We need the cover plate of a granule spreader's metering chamber. A printed ASA motor tower and inlet pipe are to be fixed on top of it for good.

From the disc's axis (x to port, y aft):
- Below: a ring, 236 mm outside, centred at (0, 22). The shutter's top lies 1 mm below the ring's.
- Four M4 through bolts at (±110.4, 10.4) and (±92.0, 84.1), and two M4 screws at (±71.3, -63.0).
- A 42 mm round motor carrier passes through on the axis.
- A servo, 40.4 x 20 mm, passes through at (10.1, -54). Its four screw tips stand 0.6 mm below the tower's foot, at x = 10.1 ± 24.75, y = -54 ± 5.
- At (0, 83) a felt ring, 32 mm outside and 4.5 mm thick, fills the height from shutter to inlet, squeezed by about a tenth.

Fertiliser dust, sun, wash water. 150 a year.

The felt sets the thickness. Squeezed by a tenth it is about 4 mm high, and 1 mm of that lies in the ring below, so the plate is 3 mm thick.

It is ASA because tower and inlet are ASA: solvent cement then joins them for good, and the plate stands the sun. I have it routed from sheet with a 2 mm cutter, not cut by laser: under a laser ASA melts at the edge and gives off hydrogen cyanide. The cutter leaves a radius of 1 mm in the corners of the servo's opening, which still clears the servo. A printed disc of 236 mm tends to warp, and this one has to seal flat on the ring.

The outline follows the ring. The felt sits in a 32 mm hole that holds it all round. The carrier's hole is 42.4 mm, 0.2 mm clear a side, and the servo's opening 41 x 20.6 mm, 0.3 mm clear. Four 3.4 mm holes give room to the tips of the servo's screws, which would otherwise hold the tower off the plate. Six 4.5 mm holes take the M4 bolts and screws.

The model, in CadQuery:

```python
"""Spreader brim."""

from math import cos, radians, sin
import cadquery as cq

CLEAR = {3: 3.4, 4: 4.5, 5: 5.5, 6: 6.6}  # clearance holes
CASE_R = 118
CASE_OFFSET = 22
CASE_BOLT_R = 111
CASE_BOLT_ANGLES, BRIM_SCREW_ANGLES = (-6, 34, 146, 186), (230, 310)
BRIM_T = 3
PRINT_PLAY = 0.4
THROAT_R = 83
WIPER_D = 32
GEAR_MODULE = 1.5
GATE_TEETH = 54
PINION_TEETH = 18
SERVO_Y = -GEAR_MODULE * (GATE_TEETH + PINION_TEETH) / 2
SERVO = (40.4, 20)
SERVO_MID = 10.1
SERVO_HOLES = (49.5, 10)
CARRIER_D = 42


def polar(radius, angle, centre=(0, 0)):
    return centre[0] + radius * cos(radians(angle)), centre[1] + radius * sin(radians(angle))


CASE_BOLTS = [polar(CASE_BOLT_R, angle, (0, CASE_OFFSET)) for angle in CASE_BOLT_ANGLES]
BRIM_SCREWS = [polar(CASE_BOLT_R, angle, (0, CASE_OFFSET)) for angle in BRIM_SCREW_ANGLES]
SERVO_POCKET = [side + 0.6 for side in SERVO]

brim = (
    cq.Workplane("XY")
    .moveTo(0, CASE_OFFSET)
    .circle(CASE_R)
    .extrude(BRIM_T)
    .moveTo(0, THROAT_R)
    .circle(WIPER_D / 2)
    .cutBlind(BRIM_T)
    .moveTo(SERVO_MID, SERVO_Y)
    .rect(*SERVO_POCKET)
    .cutBlind(BRIM_T)
    .moveTo(0, 0)
    .circle((CARRIER_D + PRINT_PLAY) / 2)
    .cutBlind(BRIM_T)
    # room for the screws' tips
    .moveTo(SERVO_MID, SERVO_Y)
    .rect(*SERVO_HOLES, forConstruction=True)
    .vertices()
    .circle(CLEAR[3] / 2)
    .cutBlind(BRIM_T)
    .pushPoints(CASE_BOLTS + BRIM_SCREWS)
    .circle(CLEAR[4] / 2)
    .cutBlind(BRIM_T)
)

result = brim
```
